A 150 g action camera rides on the nose of a quadcopter and is tilted by hand from level to 40° up. Its hinge has two fingers, 3 mm thick, rounded to 7.5 mm radius and centred 3.15 mm either side of the midline, for an M5 bolt. The camera's body begins 11 mm above the hinge axis and reaches 24 mm behind it; its centre of mass is about 48 mm above. The base stands on a flat plate, fixed by four M3 screws 20 mm either side of the midline, 14 mm ahead of and 23 mm behind the hinge axis. Hard manoeuvres reach 61 m/s². Users must be able to take out the bolt without losing its nut. 400 a year.

PA12 printed from powder suits 400 a year of a shape with slots and a captive nut, and it survives knocks.

Three prongs stand round the two fingers in slots of 3.3 mm; the M5 bolt closes the 0.3 mm of play and holds the tilt by friction. The camera's 9 N at 48 mm puts 0.44 N m on the hinge. The outer prongs are 7.2 mm thick, and the block widens from 15 mm at the axis to 34 mm at its foot.

The axis is 18 mm above the plate. At 40° the camera's rear lower edge drops 7 mm below the axis and still clears the 3 mm thick base by 8 mm.

One outer prong has a hexagonal pocket, 4.7 mm deep. Six small ribs in it leave 7.4 mm for the nut. A nut of the full 8 mm across flats crushes them by 0.3 mm and stays when the bolt is out. M5 nuts may measure as little as 7.78 mm: with a crush of only 0.1 mm the ribs would leave 7.8 mm, and such a nut could fall out. At 7.4 mm even the smallest nut crushes them by 0.19 mm.

CAD program (FreeCAD, mm):

```python
"""Camera base, in the quadcopter's axes: X to its left, Y to its tail, Z up from its feet. The hinge axis runs along X at Y -188, Z 73."""

import math

import FreeCAD as App
import Part
from FreeCAD import Vector

PLATE_T, ARM_T, TOP_T, BODY_GAP = 4, 9, 3, 26
BOTTOM_Z = 9
ARM_Z = BOTTOM_Z + PLATE_T
MID_Z = ARM_Z + ARM_T
DECK_Z = MID_Z + PLATE_T
TOP_Z = DECK_Z + BODY_GAP
ROOF_Z = TOP_Z + TOP_T
M3_CLEAR = 3.2
M5_CLEAR = 5.3
PRINT_PLAY = 0.3
TOP_HALF = 26.5
TOP_TAIL = 121
TOP_EDGE = [(19, -212), (24, -207), (24, -126), (TOP_HALF, -114), (TOP_HALF, TOP_TAIL)]
CHEEK_X = 17
CHEEK_T = 6
CHEEK_TOP_SCREWS = (-202, -165)
ACTION_PIVOT = (-188, 73)
FINGER_X = 3.15
FINGER_R = 7.5
FINGER_SLOT = 3.3
PRONG_HALF, PRONG_FOOT, CAMERA_BASE_T, HINGE_NUT = 12, (-16, 18), 3, (5, 8, 4.7)
NUT_RIB_D, NUT_CRUSH = 1.6, 0.3  # for a nut of the full 8 mm; the smallest, 7.78 mm, still crushes the ribs by 0.19
CAMERA_BASE_EDGE = [(24, -197), (17, -190), (17, -177), (24, -171), (24, -159)]
SIDES = (1, -1)
X_AXIS = Vector(1, 0, 0)


def both_sides(points):
    return [(side * x, y) for x, y in points for side in SIDES]


def symmetric(half):
    """The closed outline of which half is the side with X above 0."""
    return half + [(-x, y) for x, y in reversed(half) if x]


def rounded_plate(points, bottom, thickness, radius):
    outline = Part.makePolygon([Vector(x, y, bottom) for x, y in points + points[:1]])
    plate = Part.Face(outline).extrude(Vector(0, 0, thickness))
    corners = [e for e in plate.Edges if e.BoundBox.ZLength > thickness / 2]
    return plate.makeFillet(radius, corners)


def around_pivot(x, radius, angle):
    """The point at this angle around the hinge axis, from Y towards Z."""
    a = math.radians(angle)
    return Vector(x, y + radius * math.cos(a), z + radius * math.sin(a))


CHEEK_MIDDLE = CHEEK_X + CHEEK_T / 2
NOSE_HOLES = both_sides([(CHEEK_MIDDLE, y) for y in CHEEK_TOP_SCREWS])

y, z = ACTION_PIVOT
deck = ROOF_Z + CAMERA_BASE_T
plate = rounded_plate(symmetric(TOP_EDGE[:2] + CAMERA_BASE_EDGE), ROOF_Z, CAMERA_BASE_T, 3)

sides = Part.makePolygon([
    Vector(-PRONG_HALF, y - FINGER_R, z),
    Vector(-PRONG_HALF, y + PRONG_FOOT[0], deck),
    Vector(-PRONG_HALF, y + PRONG_FOOT[1], deck),
    Vector(-PRONG_HALF, y + FINGER_R, z - 6),
    Vector(-PRONG_HALF, y + FINGER_R, z),
])
tip = Part.Arc(
    Vector(-PRONG_HALF, y + FINGER_R, z),
    Vector(-PRONG_HALF, y, z + FINGER_R),
    Vector(-PRONG_HALF, y - FINGER_R, z),
).toShape()
prongs = Part.Face(Part.Wire(sides.Edges + [tip])).extrude(Vector(2 * PRONG_HALF, 0, 0))
part = plate.fuse(prongs).removeSplitter()

for side in SIDES:
    corner = Vector(side * FINGER_X - FINGER_SLOT / 2, y - 20, deck + 2)
    part = part.cut(Part.makeBox(FINGER_SLOT, 40, 30, corner))

part = part.cut(Part.makeCylinder((M5_CLEAR + PRINT_PLAY) / 2, 2 * PRONG_HALF, Vector(-PRONG_HALF, y, z), X_AXIS))

# pocket for the M5 nut
nut_r = (HINGE_NUT[1] / 2 + PRINT_PLAY / 2) / math.cos(math.radians(30))
nut = [around_pivot(-PRONG_HALF, nut_r, 90 + 60 * i) for i in range(6)]
pocket = Part.Face(Part.makePolygon(nut + nut[:1])).extrude(Vector(HINGE_NUT[2], 0, 0))
part = part.cut(pocket)

# ribs that the nut crushes, so that it stays without the bolt
rib_place_r = (HINGE_NUT[1] + NUT_RIB_D) / 2 - NUT_CRUSH
ribs = [
    Part.makeCylinder(
        NUT_RIB_D / 2,
        HINGE_NUT[2] - NUT_RIB_D / 2,
        around_pivot(NUT_RIB_D / 2 - PRONG_HALF, rib_place_r, 60 * i),
        X_AXIS,
    )
    for i in range(6)
]
part = part.multiFuse(ribs).removeSplitter()

for hole_x, hole_y in NOSE_HOLES:
    part = part.cut(Part.makeCylinder((M3_CLEAR + PRINT_PLAY) / 2, CAMERA_BASE_T + 2, Vector(hole_x, hole_y, ROOF_Z - 1)))

result = part.removeSplitter()
Part.show(result)
```
